Three 22 mm panel controls go at the back of the robot's base: a key isolator, a key switch and a charging socket. The part that carries them must keep them, with their keys in, inside the base's outline, so allow 40 mm in front of the mounting face. Heads are up to 30 mm across; one has a 44 mm square block behind.

Datum: middle of the base at floor level, y to the rear. The 4 mm base cover has its top at z = 295 and its rear face at y = 324 at z = 76, leaning in 1 degree, with a 44 mm round between them. An opening 200 mm wide, with 10 mm corners, runs through top and rear face as far in as y = 274, and down into the bumper's notch, whose top is at z = 105. A crease 41 mm wide and 9 mm deep runs rearward along the middle of the cover's top into this opening. Two countersunk M4 holes are in the cover's top at x = -65 and 65, y = 229. A bumper slides below; stay above z = 105.

Loads are keys turned and plugs pushed. Indoors, 20 a year.

The controls need a recess, so the panel becomes a niche: a back wall, two side walls and a floor, open to the top and rear. I print it upright in PETG; at 20 a year a tool for this shape would not pay.

The outside is 0.15 mm smaller than the opening all round, for glue. The mounting face is at y = 278, which leaves 43 mm to the cover's rear face at the height of the controls. I trim the walls and floor with the cover's outer shape, so the edges run flush through the draft, the round and the crease. The floor is 4 mm thick from z = 107, clear of the bumper.

Three 22.5 mm holes sit at z = 240, 56 mm apart, so the 44 mm block clears its neighbour's nut. Two tongues, 34 mm wide and 9 mm thick, reach under the cover's top with 5 mm holes for M4 inserts. The screws then take the push of a plug, and the glue does not have to.

CAD program (CadQuery, mm):

```python
"""Rear panel."""

import math
import cadquery as cq

BOND = 0.15
WALL = 4
DRAFT = 1  # in hollow tools
LEAN = math.tan(math.radians(DRAFT))
BASE_L, BASE_LOW, BASE_TOP, BASE_EDGE = 648, 76, 295, 44
TORSO_D = 492
GROOVE_BLEND = 22
GROOVE_ROOT = 6
GROOVE_DEPTH = 9
CONSOLE_BACK = -274
CONSOLE_SCREWS = [(65, -229), (-65, -229)]  # at the front of the cover; this panel's lie mirrored, at y = 229
REAR_PANEL_W, REAR_PANEL_LOW, REAR_PANEL_Y = 200, 107, WALL - CONSOLE_BACK  # a niche keeps both keys behind the bumper's stroke
REAR_UNITS = {"Isolator": (-56, 240), "Brake release": (0, 240), "Charge socket": (56, 240)}
REAR_SOCKETS = list(REAR_UNITS.values())


def polar(r, degrees):
    return r * math.cos(math.radians(degrees)), r * math.sin(math.radians(degrees))


def window(inset, floor):
    return (
        cq.Workplane("XY", origin=(0, inset + 50 - CONSOLE_BACK, REAR_PANEL_LOW + floor))
        .rect(REAR_PANEL_W - 2 * inset, 100)
        .extrude(BASE_TOP)
        .edges("|Z")
        .fillet(10 - inset)
    )


def groove(start, length):
    """The crease that parts the figure's legs and feet: two blends that meet in a round root."""
    steep = math.degrees(math.acos(1 - GROOVE_DEPTH / (GROOVE_BLEND + GROOVE_ROOT)))
    u, v = polar(GROOVE_ROOT, steep - 90)
    turn = v + GROOVE_ROOT - GROOVE_DEPTH
    rim = u * (GROOVE_BLEND + GROOVE_ROOT) / GROOVE_ROOT
    dx, dz = polar(GROOVE_BLEND, 90 + steep / 2)
    mx, mz = rim + dx, dz - GROOVE_BLEND
    return (
        cq.Workplane("XZ", origin=start)
        .moveTo(-rim, 10)
        .lineTo(-rim, 0)
        .threePointArc((-mx, mz), (-u, turn))
        .threePointArc((0, -GROOVE_DEPTH), (u, turn))
        .threePointArc((mx, mz), (rim, 0))
        .lineTo(rim, 10)
        .close()
        .extrude(-length)
    )


def base_face(z):
    """How far the drafted front and back of the base lie from its middle at that height."""
    return BASE_L / 2 - (z - BASE_LOW) * LEAN


base = (
    cq.Workplane("YZ")
    .polyline([(0, BASE_LOW), (base_face(BASE_LOW), BASE_LOW), (base_face(BASE_TOP), BASE_TOP), (0, BASE_TOP)])
    .close()
    .extrude(REAR_PANEL_W, both=True)
    .faces(">Z")
    .edges(">Y")
    .fillet(BASE_EDGE)
    .cut(groove((0, TORSO_D / 2 - GROOVE_DEPTH, BASE_TOP + 0.05), 100))
)

part = window(BOND, 0).cut(window(WALL, WALL)).intersect(base)

for x, y in CONSOLE_SCREWS:  # tongues under the cover's top
    front, back = -y - 10, REAR_PANEL_Y - 1
    tongue = (
        cq.Workplane("XY", origin=(x, (front + back) / 2, BASE_TOP - WALL - 9))
        .rect(34, back - front)
        .extrude(9)
    )
    screw = cq.Workplane("XY", origin=(x, -y, BASE_TOP - WALL - 9)).circle(5 / 2).extrude(WALL + 9)
    part = part.union(tongue).cut(screw)

sockets = (
    cq.Workplane("XZ", origin=(0, REAR_PANEL_Y, 0))
    .pushPoints(REAR_SOCKETS)
    .circle(22.5 / 2)
    .extrude(WALL)
)

result = part.cut(sockets)
```
